A pedestal carries two springs of a vibrating screen, and needs a panel between its legs to hold it upright along the machine. The legs are 180 x 70 x 9 mm channels with their backs outward, each leaning out by 2 degrees toward the floor. Under the head plate the backs' outer faces are 370 mm apart; the base plate lies 1899 mm lower. When the screen stops, up to 8 kN pushes the head along the machine. An M20 screw crosses the panel on its centre line, 60 mm below the head plate. Its threaded boss, 60 mm across, is welded to one face and a 120 mm square tube to the other, both centred on the screw, which pushes the boss away from the tube with 2 kN. The pedestal stands outdoors. Eighty panels a year are required.

Two channels alone would resist 8 kN by bending about their weak axis: 4 kN x 0.95 m = 3.8 kN m each, or about 170 MPa, with visible sway. A plate from leg to leg carries the same push in shear. At its weakest section, through the screw's hole, 334 x 6.35 mm remain and the shear is 3.8 MPa.

I cut it from 6.35 mm S235 as one trapezium, 1899 mm high, to be welded to legs, head and base. It fits between the backs' inner faces: 370 mm less two 9 mm walls is 352 mm at the top, and the 2 degree lean widens it to 485 mm at the bottom. Following the lean gives a straight seam down each leg.

The only hole is 22 mm, 60 mm below the top edge, and clears the M20 screw. The screw's 2 kN crosses less than 30 mm of plate from the boss to the tube's walls. A laser cuts outline and hole together.

The part in OpenSCAD (millimetres):

```openscad
// Tall pedestal web.

$fn = 96;

SLOPE = 20;
TRUNNION_AT = [425, 4325];
CHANNEL_T = 9;
BASE_T = 19.05;
HEAD_PLATE = [400, 190, 15.88];
SHORT_H = 600;
TALL_H = SHORT_H + round((TRUNNION_AT[1] - TRUNNION_AT[0]) * sin(SLOPE));
TALL_RISE = TALL_H - BASE_T - HEAD_PLATE[2];
LEG_X = 185;  // the legs' backs under the head plate
LEG_LEAN = 2;
WEB_T = 6.35;  // from leg to leg: it takes the springs' shear along the screen
BARREL_W = 120;
CHECK_CLEAR = 22;  // clearance hole for the M20 check screw
rise = TALL_RISE;
lean = LEG_LEAN;

top = LEG_X - CHANNEL_T / cos(lean);
bottom = top + rise * tan(lean);

rotate([90, 0, 0])
    linear_extrude(height = WEB_T, center = true)
        difference() {
            polygon([[-bottom, -rise], [bottom, -rise], [top, 0], [-top, 0]]);
            translate([0, -BARREL_W / 2])
                circle(d = CHECK_CLEAR);
        }
```
